- Moves the PTFE core of a drain valve by 10.5 mm in seven turns of a knob. The core slides but does not turn.
- Datum: the bottom of the core's blind hole, valve shut. Heights run toward the knob.
- Core: the hole is 8.2 mm across and 50.5 mm deep. A 3 mm pin crosses it at 45 mm, with its centreline 4.1 mm off the axis; by this pin the core is drawn open. Pushing shut must act at the hole's bottom, which may bed in by some tenths.
- Guide: an 8.2 mm bore from 61 to 74 mm.
- Fixed brass nut: M10 x 1.5, from 101 to 115 mm.
- Knob: phenolic, from 121 to 142 mm, closed on top. It is already on when the spindle goes in through the nut.
- Up to 1 N m at the knob, or about 500 N of thrust either way.
- 5 to 80 °C, ethanol wiping. 500 a year.

One slender bar has to push, pull and turn, so it is turned from 304, which resists ethanol and runs well in a brass nut.

The lower part is 8 mm thick. It passes through the M10 nut, whose bore is about 8.4 mm, so the spindle can go in with its knob on. It also runs in the guide and core with 0.2 mm of play. Its flat end pushes on the bottom of the core's hole.

A groove 4 mm wide and 5 mm across at its root takes the pin. The spindle can turn past the pin but still lifts it, after 0.1 mm of slack. The other side has 0.9 mm, so the tip can bed into the PTFE without the pin taking the thrust. The groove is the weakest section. Pushing loads it evenly: 500 / (π × 2.5²) = 25 MPa. Pulling bears on the pin at the rod's edge, 4 mm off the axis, and adds 32 × 500 × 4 / (π × 5³) = 163 MPa of bending, so 188 MPa in all. Annealed 304 yields at about 205 MPa, which leaves too little in hand, so the bar must be cold-drawn, with a proof stress of at least 350 MPa.

The M10 thread starts at 89 mm. That clears the guide when shut and still fills the nut when open. At 1.5 mm pitch it rises about 3°, too little to unwind under load. The last 16 mm are knurled to hold the knob.

The model, in FreeCAD:

```python
"""Spindle. The brief's datum, the bottom of the core's hole, is at z = 30 here; z runs toward the knob."""

import FreeCAD as App
import Part
from FreeCAD import Vector

SHOULDER_Z = 16
SEAT_Z = SHOULDER_Z + 6  # height of the seat in the valve's glass body, which the core shuts against
ROD_D = 8
THREAD_D = 10
ROD_BORE = ROD_D + 0.2
ROD_Z = SEAT_Z + 8  # the spindle pushes just behind the seat, so that little PTFE shrinks between them
PIN_Z = 75
PIN_X = ROD_BORE / 2
PIN_D = 3
THREAD_Z = 119
SPINDLE_END = 167


def turned(profile):
    points = [Vector(r, 0, z) for r, z in profile]
    face = Part.Face(Part.makePolygon(points + points[:1]))
    return face.revolve(Vector(0, 0, 0), Vector(0, 0, 1), 360)


def to_axis(profile):
    return [(0, profile[0][1]), *profile, (0, profile[-1][1])]


def tube(d, wall, length):
    return Part.makeCylinder(d / 2, length).cut(Part.makeCylinder(d / 2 - wall, length))


SPINDLE_PROFILE = [(ROD_D / 2 - 0.3, ROD_Z), (ROD_D / 2, ROD_Z + 0.3), (ROD_D / 2, THREAD_Z - 1), (THREAD_D / 2, THREAD_Z), (THREAD_D / 2, SPINDLE_END)]
SWIVEL_R, SWIVEL_W, SWIVEL_Z = PIN_X - PIN_D / 2 - 0.1, PIN_D + 1, PIN_Z + 0.4  # wide enough for the tip to bed in

spindle = turned(to_axis(SPINDLE_PROFILE))  # knurled inside the knob
groove = tube(THREAD_D, THREAD_D / 2 - SWIVEL_R, SWIVEL_W)
groove.translate(Vector(0, 0, SWIVEL_Z - SWIVEL_W / 2))

result = spindle.cut(groove)
Part.show(result)
```
